A 2.25 kg quadcopter stands on four of these, 200 a year, each of which swings on a 4 mm pin and folds 90° inward for transport. From the pin's axis, with x outward and z up, the ground is at z = -144.5 and the foot, on a 1.5 mm rubber pad, at x = 82; the mount on the pin is 15.4 mm wide with a 0.8 mm washer each side, offers a stop face 9 mm wide at z = -15.5 that ends at x = 26, and has a rounded keel of 24.6 mm radius, in whose notch a 4 mm cross pin locks the leg at 23.6 mm radius, 45° down and outward, pressed in by a spring 4 mm across and 12 mm long and drawn back 3.5 mm. A hard landing brings 37 N straight up, or 37 N up with 29 N inward.

Straight up, 37 N at 82 mm makes 3.0 N m, which the leg passes to the stop face through a flat crotch about 23 mm from the pin: 130 N. With drift, 29 N at 144.5 mm outweighs it by 1.2 N m, and the cross pin holds 50 N.

Sideways the leg is too weak. Drift that pushes one foot inward pushes the feet beside it sideways, and 29 N at 101 mm, 2.9 N m, on two flanges of 2.6 x 9 mm is 42 MPa. The upright load adds 6 MPa, and 48 MPa is about where sintered PA12 breaks. LEG_T must go from 9 to 12 mm, the foot's width, which brings this down to 28 MPa.

At 200 a year a mould doesn't pay, so the leg is sintered in PA12, which also allows a lattice. Two 3.5 mm cheeks form the fork, 17.4 mm apart, which leaves 0.4 mm of play. Slots 4.3 mm wide guide the cross pin, and a 4.5 mm bore along the same line holds its spring. Below the fork the leg is 9 mm thick, with 2.6 mm flanges and 1.5 mm zigzag ribs. The foot spreads to 21 x 12 mm for the pad. Only the pivot hole is drilled, to 4.1 mm.

The model, in FreeCAD:

```python
"""Leg. x outward and z up, from an origin 7.5 mm below the pin's axis: a fork with slots for the lock pin, a curved lattice and a cross foot."""

import math

import FreeCAD as App
import Part
from FreeCAD import Vector

ARM_Z = 137
PIVOT_UP = 7.5
PIVOT_D = 4
PIVOT_HOLE = 4.1
KNUCKLE_W = 15.4
KEEL_R = 24.6
SHOULDER_Z = -8
CROTCH_R = KEEL_R + 0.4
WASHER_T, CHEEK_T, CHEEK_R, FORK_PLAY = 0.8, 3.5, 5.5, 0.4
FORK_W = KNUCKLE_W + 2 * WASHER_T + 2 * CHEEK_T + FORK_PLAY
CHEEK_OUTLINE = [(-4, 15), (-10, -4), (9.5, -16.5), (24, -27), (36, -30), (41, -24), (26, -7), (12, 6.5)]
CHEEK_TAPER = (16, 43, 12)  # from, to, width there
LEG_T, LEG_FLANGE, LEG_RIB = 9, 2.6, 1.5  # 26 MPa with 37 N up and 14 N sideways at the foot, but 48 MPa with the 29 N that the pad can grip
LEG_BACK = [(22, SHOULDER_Z), (37, -19), (51, -37), (71, -75), (82, -111), (85, -131)]
LEG_FRONT = [(24, -27), (42, -51), (59, -80), (72, -111), (78, -131)]
LATTICE = [-26, -33, -38, -47, -52, -62, -66, -77, -80, -90, -93, -103, -106, -116]  # heights of its nodes, back and front in turn
FOOT_X, FOOT_L, FOOT_W, FOOT_H, PAD_T = 82, 21, 12, 5.5, 1.5
DETENT_ANGLE, DETENT_R, DETENT_TRAVEL, DETENT_SLOT, DETENT_BORE = -45, KEEL_R - 1, 3.5, 4.3, 4.5
SPRING_FITTED = 12
SPRING_START = DETENT_R + PIVOT_D / 2


def both_sides(points):
    """Points on the right side, and their mirror images on the left, in order round an outline."""
    return [*[(x, -y) for x, y in points], *reversed(points)]


def rounded(points, radii):
    """An outline with all its corners rounded, each with its own radius."""
    corners = []
    for before, point, after, radius in zip([points[-1], *points[:-1]], points, [*points[1:], points[0]], radii):
        u = (before - point).normalize()
        v = (after - point).normalize()
        half = u.getAngle(v) / 2
        reach = radius / math.tan(half)
        middle = point + (u + v).normalize() * (radius / math.sin(half) - radius)
        corners.append((point + u * reach, middle, point + v * reach))
    edges = []
    for corner, following in zip(corners, [*corners[1:], corners[0]]):
        edges.append(Part.Arc(*corner).toShape())
        edges.append(Part.LineSegment(corner[2], following[0]).toShape())
    return Part.Wire(edges)


def polygon(points):
    """A flat face with straight sides."""
    return Part.Face(Part.makePolygon([*points, points[0]]))


def side_spline(points):
    """A smooth curve through points of the leg's side view."""
    curve = Part.BSplineCurve()
    curve.interpolate([Vector(x, 0, z) for x, z in points])
    return curve.toShape()


def lattice_nodes():
    """The corners of the leg's zigzag, just within the inner edges of its two flanges."""
    nodes = []
    for k, z in enumerate(LATTICE):
        edge = side_spline((LEG_BACK, LEG_FRONT)[k % 2])
        curve = edge.Curve
        steps = [curve.parameterAtDistance(edge.Length * i / 200, edge.FirstParameter) for i in range(201)]
        t = min(steps, key=lambda t: abs(edge.valueAt(t).z - z))
        inward = edge.tangentAt(t).cross(Vector(0, -1, 0)) * (1, -1)[k % 2]
        nodes.append(edge.valueAt(t) + inward * (LEG_FLANGE - LEG_RIB / 2))
    return nodes


def window(a, b, c):
    """The opening between three nodes, half a rib within their triangle."""
    sides = (b - c).Length, (c - a).Length, (a - b).Length
    centre = (a * sides[0] + b * sides[1] + c * sides[2]) * (1 / sum(sides))
    inradius = (b - a).cross(c - a).Length / sum(sides)
    scale = 1 - LEG_RIB / 2 / inradius
    return polygon([centre + (p - centre) * scale for p in (a, b, c)])


def foot_outline(length, width, radius, z):
    """A rounded rectangle round the foot's middle."""
    x, y = length / 2, width / 2
    points = [Vector(FOOT_X + i * x, j * y, z) for i, j in ((-1, -1), (1, -1), (1, 1), (-1, 1))]
    return rounded(points, [radius] * 4)


start, end, narrow = CHEEK_TAPER
nodes = lattice_nodes()

cheeks = rounded(
    [Vector(x, -FORK_W / 2, z) for x, z in CHEEK_OUTLINE],
    [CHEEK_R if x < 0 else 2 for x, z in CHEEK_OUTLINE],
)
leg = Part.Face(cheeks).extrude(Vector(0, FORK_W, 0))
taper = both_sides([(-start, FORK_W / 2 + 1), (start, FORK_W / 2 + 1), (end, narrow / 2)])
leg = leg.common(polygon([Vector(x, y, 2 * PIVOT_UP) for x, y in taper]).extrude(Vector(0, 0, -ARM_Z)))

# room for the knuckle; the crotch stays
room_w = FORK_W - 2 * CHEEK_T
room = Part.makeBox(2 * end, room_w, 2 * end, Vector(-end, -room_w / 2, -end))
room = room.cut(Part.makeBox(end, room_w, end, Vector(PIVOT_UP - SHOULDER_Z, -room_w / 2, SHOULDER_Z - end)))
room = room.fuse(Part.makeCylinder(CROTCH_R, room_w, Vector(0, -room_w / 2, PIVOT_UP), Vector(0, 1, 0)))
leg = leg.cut(room.removeSplitter())

back = [Vector(x, 0, z) for x, z in LEG_BACK]
front = [Vector(x, 0, z) for x, z in LEG_FRONT]
web = Part.Face(Part.Wire([
    side_spline(LEG_BACK),
    Part.LineSegment(back[-1], front[-1]).toShape(),
    side_spline(LEG_FRONT),
    Part.LineSegment(front[0], back[0]).toShape(),
]))
web = web.cut([window(*corners) for corners in zip(nodes, nodes[1:], nodes[2:])]).Faces[0]
lattice = web.extrude(Vector(0, LEG_T / 2, 0)).fuse(web.extrude(Vector(0, -LEG_T / 2, 0))).removeSplitter()

sole = Part.Face(foot_outline(FOOT_L, FOOT_W, 2, PAD_T - ARM_Z)).extrude(Vector(0, 0, 2))
instep = Part.makeLoft([
    foot_outline(FOOT_L, FOOT_W, 2, PAD_T + 2 - ARM_Z),
    foot_outline(FOOT_L - 8, FOOT_W - 1.5, 1.5, PAD_T + FOOT_H - ARM_Z),
], True, False)
leg = leg.fuse([lattice, sole, instep]).removeSplitter()

pivot = Part.makeCylinder(PIVOT_HOLE / 2, 2 * FORK_W, Vector(0, -FORK_W, PIVOT_UP), Vector(0, 1, 0))

# the slot lies along x from the pivot, then turns to the lock pin's line
r = DETENT_SLOT / 2
near = DETENT_R - PIVOT_D / 2 + r
far = DETENT_R + DETENT_TRAVEL + PIVOT_D / 2 - r
slot = Part.Wire([
    Part.LineSegment(Vector(near, -FORK_W, -r), Vector(far, -FORK_W, -r)).toShape(),
    Part.Arc(Vector(far, -FORK_W, -r), Vector(far + r, -FORK_W, 0), Vector(far, -FORK_W, r)).toShape(),
    Part.LineSegment(Vector(far, -FORK_W, r), Vector(near, -FORK_W, r)).toShape(),
    Part.Arc(Vector(near, -FORK_W, r), Vector(near - r, -FORK_W, 0), Vector(near, -FORK_W, -r)).toShape(),
])
slot = Part.Face(slot).extrude(Vector(0, 2 * FORK_W, 0))
slot = slot.rotated(Vector(0, 0, 0), Vector(0, 1, 0), -DETENT_ANGLE).translated(Vector(0, 0, PIVOT_UP))

bore = Part.makeCylinder(DETENT_BORE / 2, SPRING_START + SPRING_FITTED)
bore.Placement = App.Placement(Vector(0, 0, PIVOT_UP), App.Rotation(Vector(0, 1, 0), 90 - DETENT_ANGLE))

leg = leg.cut(pivot).cut(slot).cut(bore)

result = leg
Part.show(result)
```
